Output shaft of a servo. Heights are from the underside of its teeth.

- Driven by a hardened 13-tooth pinion, module 0.4, 20°, shifted out by 0.35, axis 10.61 away, heights 0 to 3.4; ratio 40:13.
- Above that, a 13.9 wheel on the same axis fills 3.4 to 5.7.
- Case walls 8.6 from the axis.
- Bearing 5 x 9 x 3 at -1.8 to 1.2, outer ring held here. Bearing 6 x 10 x 3 at 6.2 to 9.2, inner ring sliding on, 0.1 end float.
- An acetal coupler, 5.08 x 3.08 x 2.2, is pressed in from below at 1.5.
- Horn: 25-tooth spline, 5.9 across, from the cover at 10.5 up to 14.2; M3 screw, 5 deep.
- Turns 90° each way; ribs in the cover, 5.3 or more from the axis and above 3.6, must stop it.
- 0.755 N m at stall, 38 N side pull at the horn.
- 50,000 a year, greased.

Teeth, spline, stop and two bearing seats on one axis suggest one piece. Metal moulding forms them together in stainless 420. The M3 hole is tapped before hardening, and the seats are ground after it.

At stall the teeth carry 0.755 / 0.008 = 94 N. One tooth, 0.65 mm thick at the root and 0.9 high over a 3 mm face, bends at 6 x 94 x 0.9 / (3 x 0.65²) = 400 MPa, well within hardened 420. The teeth are 0.06 mm thin, so that shrinkage scatter doesn't bind the mesh.

The hub is 6.8 mm across, which just clears the wheel beside it. A 2 mm peg stands 5.7 mm from the axis, opposite the pinion. With 90° of travel each way, the teeth there never mesh, so three are joined into a pad for the gate.

The journal is 5.99 mm, so the shaft slides out of its upper bearing by hand.

CAD program (CadQuery, mm):

```python
"""Output gear. Teeth, stop peg, journal and spline, moulded in metal as one piece. Origin: the teeth's underside."""

from math import acos, cos, pi, radians, tan
import cadquery as cq

DRAFT = 0.5
UPPER_SEAM = 24.3
LEAD_IN = 0.3
EDGE_R = 0.2
MESH_1_FACE, MESH_2_FACE, MESH_3_FACE, MESH_4_FACE = 1, 1.5, 2.3, 3
MESH_4_MODULE, MESH_4_WHEEL = 0.4, 40
PRESSURE_ANGLE, BACKLASH, OUTPUT_BACKLASH = 20, 0.01, 0.06  # off each hobbed tooth, and off each moulded tooth of the output gear
SHIFT = 0.35  # outward on the pinions, inward on the wheels
END_PLAY = 0.05
FLOAT = 0.2
GEAR_GAP = 0.2  # left between overlapping faces when the lower gear has risen and the upper one rests
BREAK = 0.1  # edges of turned pieces
WHEEL_1_Z = UPPER_SEAM + GEAR_GAP
WHEEL_2_Z = WHEEL_1_Z + MESH_1_FACE + FLOAT + GEAR_GAP
OUTPUT_Z = WHEEL_2_Z + MESH_2_FACE + FLOAT + GEAR_GAP
BELL_TOP = OUTPUT_Z + MESH_4_FACE
WHEEL_3_Z = BELL_TOP + FLOAT + GEAR_GAP
STACK_TOP = WHEEL_3_Z + MESH_3_FACE
UPPER_BUSH_Z = STACK_TOP + FLOAT
UPPER_BEARING_BORE, LOWER_BEARING_OUTSIDE = 6, 9  # MR106ZZ, MR95ZZ
HOUSING_Z = UPPER_BUSH_Z + GEAR_GAP  # underside of the top cover's bearing housing and pin bosses
LOWER_SEAT_TOP, SKIRT_D, SKIRT_L = 1.2, 14, 1  # above the teeth's underside, and the skirt below it, on which the gear is sintered
RING_RELIEF, RING_LAND = 0.3, 0.4  # a shoulder bears on one ring only
RING_PRESS = 0.005
JOURNAL_PLAY = 0.01
SPLINE_D, SPLINE_TEETH, SPLINE_TOP, SPLINE_L = 5.9, 25, 42, 4  # standard 25T servo spline
SPLINE_DEPTH, SPLINE_LAND, SPLINE_CHAMFER = 0.3, 0.12, 0.5
HUB_D, HUB_TOP = 6.8, HOUSING_Z - OUTPUT_Z
GATE_PAD_R, GATE_PAD_W = 8.3, 2.4  # joins three teeth that never come into mesh
SLOT_Z = LOWER_SEAT_TOP + RING_RELIEF  # mouth of the coupler's slot
HORN_THREAD, HORN_TAP_DRILL, HORN_THREAD_L, HORN_HOLE_L = 3, 2.5, 5, 6.5  # M3 horn screw
STOP_R, STOP_D, STOP_H = 5.7, 2, 2
COUPLER_L = 5
COUPLER_W = 3
COUPLER_H = 2.2


def turned(*profile):
    """A solid of revolution about Z, from points of (radius, height)."""
    return cq.Workplane("XZ").polyline(profile).close().revolve(360, (0, 0, 0), (0, 1, 0))


def socket(d, depth, lead_in=EDGE_R):
    """A flat-bottomed hole down from the origin, with a chamfered mouth."""
    return turned((0, 0), (0, -depth), (d / 2, -depth), (d / 2, -lead_in), (d / 2 + lead_in, 0))


def tip_d(module, teeth, shift):
    return module * (teeth + 2 + 2 * shift)


def root_d(module, teeth, shift):
    return module * (teeth - 2.5 + 2 * shift)


def polar(radius, angle):
    return radius * cos(angle), radius * sin(angle)


def sin(angle):
    return cos(angle - pi / 2)


def half_tooth(module, teeth, shift, radius, backlash=BACKLASH):
    """Half the angle that an involute tooth spans at a radius, in radians."""
    base = module * teeth / 2 * cos(radians(PRESSURE_ANGLE))
    involute = lambda r: tan(acos(min(base / r, 1))) - acos(min(base / r, 1))
    thickness = module * (pi / 2 + 2 * shift * tan(radians(PRESSURE_ANGLE))) - backlash
    return thickness / (module * teeth) + involute(module * teeth / 2) - involute(radius)


def toothed(module, teeth, shift, backlash=BACKLASH):
    """Plan of a spur gear with a tooth on +x."""
    root, tip = root_d(module, teeth, shift) / 2, tip_d(module, teeth, shift) / 2
    start = max(root, module * teeth / 2 * cos(radians(PRESSURE_ANGLE)))
    half = lambda r: half_tooth(module, teeth, shift, r, backlash)
    pitch = 2 * pi / teeth
    plan = cq.Workplane("XY").moveTo(*polar(root, -half(root)))
    for middle in (k * pitch for k in range(teeth)):
        flank = lambda r, side: polar(r, middle + side * half(r))
        if start > root:
            plan = plan.lineTo(*flank(start, -1))
        plan = (
            plan.threePointArc(flank((start + tip) / 2, -1), flank(tip, -1))
            .threePointArc(polar(tip, middle), flank(tip, 1))
            .threePointArc(flank((start + tip) / 2, 1), flank(start, 1))
        )
        if start > root:
            plan = plan.lineTo(*flank(root, 1))
        plan = plan.threePointArc(polar(root, middle + pitch / 2), polar(root, middle + pitch - half(root)))
    return plan.close()


def splined_end():
    """The output's serrated end, at its height over the gear's underside."""
    top, pitch = SPLINE_TOP - OUTPUT_Z, 2 * pi / SPLINE_TEETH
    tip, root, land = SPLINE_D / 2, SPLINE_D / 2 - SPLINE_DEPTH, SPLINE_LAND / SPLINE_D
    tooth = ((tip, -land), (tip, land), (root, pitch / 2 - land), (root, pitch / 2 + land))
    outline = lambda size: [polar(r * size, k * pitch + angle) for k in range(SPLINE_TEETH) for r, angle in tooth]
    return (
        cq.Workplane("XY", origin=(0, 0, top - SPLINE_L))
        .polyline(outline(1)).close()
        .workplane(offset=SPLINE_L)
        .polyline(outline(1 - SPLINE_L * tan(radians(DRAFT)) / root)).close()
        .loft(ruled=True)
        .cut(turned((tip - SPLINE_CHAMFER, top), (2 * tip, top), (2 * tip, top - tip - SPLINE_CHAMFER)))
    )


top, seat = SPLINE_TOP - OUTPUT_Z, (LOWER_BEARING_OUTSIDE - RING_PRESS) / 2
journal, journal_top = (UPPER_BEARING_BORE - JOURNAL_PLAY) / 2, top - SPLINE_L

gear = (
    toothed(MESH_4_MODULE, MESH_4_WHEEL, -SHIFT, OUTPUT_BACKLASH).extrude(MESH_4_FACE)
    .moveTo(-GATE_PAD_R / 2, 0).rect(GATE_PAD_R, GATE_PAD_W).extrude(MESH_4_FACE)
    .moveTo(0, 0).circle(SKIRT_D / 2).extrude(-SKIRT_L)
)

# hub and journal
gear = gear.union(turned(
    (0, MESH_4_FACE), (HUB_D / 2 + END_PLAY, MESH_4_FACE), (HUB_D / 2, HUB_TOP), (journal, HUB_TOP), (journal, journal_top - LEAD_IN),
    (journal - BREAK / 4, journal_top), (0, journal_top),
))
gear = gear.union(splined_end())
gear = gear.union(cq.Workplane("XY", origin=(-STOP_R, 0, MESH_4_FACE)).circle(STOP_D / 2).extrude(STOP_H))
gear = gear.edges().filter(lambda e: e.IsClosed() and abs(e.Center().z - MESH_4_FACE) < BREAK).fillet(EDGE_R)

# seat of the lower bearing
gear = gear.cut(turned(
    (0, -SKIRT_L), (seat + LEAD_IN, -SKIRT_L), (seat, LEAD_IN - SKIRT_L), (seat, LOWER_SEAT_TOP), (seat - RING_LAND, LOWER_SEAT_TOP),
    (seat - RING_LAND, SLOT_Z), (0, SLOT_Z),
))

# slot for the coupler
gear = gear.cut(cq.Workplane("XY", origin=(0, 0, SLOT_Z)).slot2D(COUPLER_L, COUPLER_W).extrude(COUPLER_H))

gear = gear.cut(socket(HORN_THREAD, HORN_THREAD_L).translate((0, 0, top)))
gear = gear.cut(cq.Workplane("XY", origin=(0, 0, top)).circle(HORN_TAP_DRILL / 2).extrude(-HORN_HOLE_L))

result = gear
```
